Needed 5,000 times a year, this piece closes the rear of a 10 mm air cylinder bore and is the wall that the piston's rubber bumper strikes. Take the step at the bore's rear as datum: ahead of it the bore tapers from 10.8 to 10 mm over 1.1 mm, the bumper must meet a flat face 4 mm ahead, and behind it lies a 12 mm seat with a retaining ring 1 mm from the step. A 7.5 x 1.5 mm O-ring seals it against 1.05 MPa at proof, which pushes rearward with 82 N, and the blows carry up to 0.025 J.

The cover must seal in the bore, stop the piston and pass its load to the ring. I turn it in one chucking from 6061-T6, so that nose, groove and flange run true, and anodise it.

The nose is 9.9 mm across and the whole piece 5 mm long, which puts the struck face 4 mm ahead of the step. The O-ring groove is 2 mm wide with a 7.6 mm root. The gap to the bore is (10 − 7.6) / 2 = 1.2 mm, so the 1.5 mm cord is squeezed by 20 %. The groove starts 0.8 mm from the front face and ends 1.2 mm ahead of the step, so the ring seals on the parallel bore and not on the taper.

The flange is 11.9 mm across and 1 mm thick, and fills the space between step and retaining ring. The nose has a 0.3 mm lead-in.

The part in CadQuery (millimetres):

```python
"""Rear cover. Its nose seals in the bore, and its flange lies between the step and the retaining ring.

z runs rearward from the struck face, so the bore's step lies at z = 4.
"""

import cadquery as cq

BORE = 10
BREAK = 0.2  # broken edges
LEAD = 0.3  # lead-in chamfers
LAND = 0.8
COVER_SEAT, COVER_PLAY, COVER_L, COVER_FLANGE = 12, 0.1, 5, 1  # wide enough that the piston's seal and the O-ring pass the seat and its ring groove untouched
ORING_ROOT = 7.6
ORING_GROOVE = 2

nose, flange = (BORE - COVER_PLAY) / 2, (COVER_SEAT - COVER_PLAY) / 2

rim = (
    cq.Workplane("XY")
    .workplane(offset=COVER_L - COVER_FLANGE)
    .circle(flange)
    .extrude(COVER_FLANGE)
    .edges("%CIRCLE")
    .chamfer(BREAK)
)
groove = (
    cq.Workplane("XY")
    .workplane(offset=LAND)
    .circle(BORE / 2)
    .circle(ORING_ROOT / 2)
    .extrude(ORING_GROOVE)
)
cover = (
    cq.Workplane("XY")
    .circle(nose)
    .extrude(COVER_L - COVER_FLANGE)
    .faces("<Z")
    .edges()
    .chamfer(LEAD)
    .union(rim)
    .cut(groove)
)

result = cover
```
